Around the rim of a delivery robot's wheels sit small rollers that let the wheel slide sideways, and this part is the bearing and backbone of one roller. It turns on a fixed steel pin 4 mm in diameter between two cheeks 29.8 mm apart, and carries a soft polyurethane tread, 28.4 mm long and 24 mm across at its middle, that is moulded onto it and must neither slip off nor touch the cheeks. One roller may take 310 N in a bump, gets no grease, and runs in water, grit and salt; 9,600 are needed a year.

At 9,600 a year moulding is the obvious way, and PA6 runs dry on a steel pin, so the core is its own bearing. Once bedded in, 310 N on 4 x 29 mm is 2.7 MPa.

It is 29 mm long, which leaves 0.4 mm at each cheek. The tread is 0.3 mm shorter at each end, so hard nylon rubs on the cheeks and the soft tread doesn't.

The outside is a slight barrel, 11 mm at the belly and 10.5 mm at the ends. This serves twice: the mould parts at the belly and both halves draw freely, and the tread that shrinks round it can't creep off either end.

The bore is made by two core pins that meet in the middle. Their draft opens it from 4.2 mm there to 4.5 mm at the ends. The roller therefore starts out running on its middle and has to wear in. The walls are 3 to 3.4 mm thick, even enough to cool without sinks.

The part in CadQuery (millimetres):

```python
"""Roller core. Runs on the pin; its belly keys the tread."""

import cadquery as cq

ROLLER_L = 29
CORE_D = 11
ROLLER_PIN = (4, 35)

r, end, bore = CORE_D / 2, ROLLER_L / 2, ROLLER_PIN[0] / 2 + 0.1

# The outline (r, z) revolved about z.
result = (
    cq.Workplane("XZ")
    .polyline([(bore + 0.15, -end), (r - 0.25, -end), (r, 0), (r - 0.25, end), (bore + 0.15, end), (bore, 0)])
    .close()
    .revolve(360, (0, 0, 0), (0, 1, 0))
)
```
